In a toy's battery bay, neighbouring AAA cells are joined in series by a metal link at the end wall. Datum: the underside of the bay's roof, midway between the two cells.

- Cell axes: 5.5 mm either side, 5.4 mm below the roof.
- One cell touches with its plus pip, 3.7 mm across; on the other side a coil spring, 4 mm across, is soldered on.
- A plastic rib stands 2.2 mm from the pip's axis, on the side away from the spring. The link must stay clear of it.
- The roof is 1.2 mm thick, with two slots of 1.8 × 1.0 mm above the cell axes. The link is fixed through these, without extra pieces.
- The end wall leaves 0.5 mm for its thickness.
- Current up to 0.6 A; it must not corrode in years of storage.
- Three in each toy make 300,000 a year.

A flat link with bent fixings, 300,000 times a year, is a stamping. I take 0.4 mm brass, which solders and folds well, and plate it with nickel against corrosion.

The plate is 15.2 mm wide, so it ends 2.1 mm beyond each cell axis. That covers the pip's 1.85 mm and the spring's 2 mm radius and stays 0.1 mm short of the plastic rib. It hangs 8.6 mm below the roof, which is 1.2 mm past the spring's lower edge. Current is no concern: 0.4 × 8.6 mm is 3.4 mm² for 0.6 A.

Two tags, 1.4 mm wide, rise through the roof's slots straight above the cells. After fitting they are folded flat over the roof, with a 0.3 mm inside radius, and hold the plate without screw or rivet. The lower corners are rounded to 1.5 mm so that nothing catches a cell or a finger.

The part in OpenSCAD (millimetres):

```openscad
// Bridge contact. Its two tags are folded over the bay's roof after fitting.

$fn = 96;

CELL_PITCH = 11;
CONTACT_T = 0.4;
CONTACT_H = 8.6;
CONTACT_EDGE = 2.1;
TAG_W = 1.4;
BRIDGE_W = CELL_PITCH + 2 * CONTACT_EDGE;
FOLD_R = 0.3;
FOLD_L = 1.9;
TRAY_WALL = 1.2;
eps = 0.01;

function arc(centre, r, from, to, steps = $fn / 4) =
    [for (i = [0 : steps])
        let (a = from + (to - from) * i / steps)
        centre + r * [cos(a), sin(a)]];

// The plate hangs from y = 0.
module contact_outline(wide) {
    hull()
        for (side = [-1, 1]) {
            translate([side * (wide / 2 - 1.5), -CONTACT_H + 1.5]) circle(r = 1.5);
            translate([side * (wide / 2 - 0.3), -0.3]) circle(r = 0.3);
        }
}

module contact(wide) {
    linear_extrude(CONTACT_T, center = true)
        contact_outline(wide);
}

BRIDGE_TAGS = [CELL_PITCH / 2, -CELL_PITCH / 2];

// Side view of a tag: x is the height above the plate's middle, y runs up through the roof.
module fold() {
    bend = [CONTACT_T / 2 + FOLD_R, TRAY_WALL - FOLD_R];
    polygon(concat(
        [[-CONTACT_T / 2, -eps], [CONTACT_T / 2, -eps]],
        arc(bend, FOLD_R, 180, 90),
        [[CONTACT_T / 2 + FOLD_L, TRAY_WALL],
         [CONTACT_T / 2 + FOLD_L, TRAY_WALL + CONTACT_T]],
        arc(bend, FOLD_R + CONTACT_T, 90, 180)
    ));
}

union() {
    contact(BRIDGE_W);
    for (x = BRIDGE_TAGS)
        translate([x, 0, 0])
            rotate([0, -90, 0])
                linear_extrude(TAG_W, center = true)
                    fold();
}
```
